The whole X-ray detector hangs on the end of a tilting shaft, and this part joins the two. Take the shaft's axis as datum, x through the detector's thickness and y along its height. The shaft ends in a 70 mm flange, cut flat at x ±29.5, with a 33.8 mm pilot 5 mm high and six M6 threads on a 57 mm circle, the first at 30°. Two steel box spars, 25 mm in x and 40 in y with 2 mm walls, stand on the far side with their middles at x −30.5, y ±85. An aluminium pan 3 mm thick is screwed to their x −18 sides and starts 10 mm from the flange's face. A magnetic catch takes M4 screws at x 25, y 50 and 70. Housing walls leave x −43 to 33, and an ion chamber at x 12 to 18 starts 9.7 mm from the flange's face. A contact block at x −15 to 8, y ±32 starts 11 mm from it. Moments reach 120 N m in any direction. 200 a year.

The spars are steel and are to be welded on, so the plate is S235, laser-cut and coated with the finished frame.

Of the 9.7 mm available I use 9.53 mm plate. A moment of 120 N m about x pulls at one spar and pushes at the other with 706 N. Fifty millimetres in, at the flange's edge, that bends a section 74 mm wide: 35.3 N m over 1,120 mm³ is 32 MPa. About y the same moment twists the plate, with 60 N m on each side of the flange: over 2,060 mm³ that is 29 MPa in shear, as hard on the steel as 50 MPa of tension, and still far below its yield of 235 MPa. Stiffness matters more than strength here, since any bend shows at the detector's far edge.

A 34.2 mm hole fits over the pilot and centres the detector. The six M6 screws are countersunk from the detector's side, because the contact block lies 1.5 mm above two of them and leaves no room for heads.

In y the plate runs to ±111, 6 mm past each spar, for a fillet weld. Each spar needs a weld all round. Its corners are rounded at 4 mm, so only 17 mm of each y side is straight, and two such fillets of 2 mm throat would take a spar's 60 N m about y at 311 MPa, well past yield. At x −43 the spar is flush with the plate's edge and the housing, which leaves no room for a fillet. So the plate's edge has a 2 mm bevel under the spar's outer wall, 40 mm long, which is filled with weld and ground flush. Its 32 straight millimetres bring the stress down to 141 MPa, still too little in hand for a weld that carries the whole detector. At x −18 the pan's edge stands 0.5 mm above the plate and would foul a fillet, so I ask the pan's designer to notch that edge by 4 mm, from 60 to 110 mm either side of the axis. A fillet then fits there too, and with all four sides welded the stress is 38 MPa.

The part in CadQuery (millimetres):

```python
"""Root plate."""

import cadquery as cq

ROOT_PLATE = 9.53
WALL = 3
FLANGE_CIRCLE = 57
FLANGE_PILOT = 34
DETECTOR_X = (-46, 36)
SPINE_Y = 85
SPINE_WIDTH, SPINE_WALL = 40, 2
SPINE_X = (DETECTOR_X[0] + WALL, DETECTOR_X[0] + WALL + 25)
CATCH_X = (19, 31)
CATCH_SCREWS = [(sum(CATCH_X) / 2, y) for y in (50, 70)]
CLEAR = {3: 3.4, 4: 4.5, 5: 5.5, 6: 6.6, 8: 9, 10: 11, 12: 13.5}

plate = (
    cq.Workplane("XY")
    .center((SPINE_X[0] + 31) / 2, 0)
    .rect(31 - SPINE_X[0], 2 * (SPINE_Y + 26))
    .extrude(ROOT_PLATE)
    .edges("|Z")
    .fillet(5)
)
plate = plate.faces(">Z").workplane(origin=(0, 0, 0)).hole(FLANGE_PILOT + 0.2)
# For ISO 10642 heads.
plate = (
    plate.faces(">Z")
    .workplane(origin=(0, 0, 0))
    .polarArray(FLANGE_CIRCLE / 2, 30, 360, 6)
    .cskHole(CLEAR[6], 2.24 * 6, 90)
)
plate = plate.faces(">Z").workplane(origin=(0, 0, 0)).pushPoints(CATCH_SCREWS).hole(CLEAR[4])

for y in (-SPINE_Y, SPINE_Y):  # a bevel under each spar's outer wall, for a weld that is ground flush with the edge
    bevel = (
        cq.Workplane("XZ", origin=(0, y + SPINE_WIDTH / 2, 0))
        .polyline([
            (SPINE_X[0] - 1, ROOT_PLATE - SPINE_WALL - 1),
            (SPINE_X[0] + SPINE_WALL + 1, ROOT_PLATE + 1),
            (SPINE_X[0] - 1, ROOT_PLATE + 1),
        ])
        .close()
        .extrude(SPINE_WIDTH)
    )
    plate = plate.cut(bevel)

result = plate
```
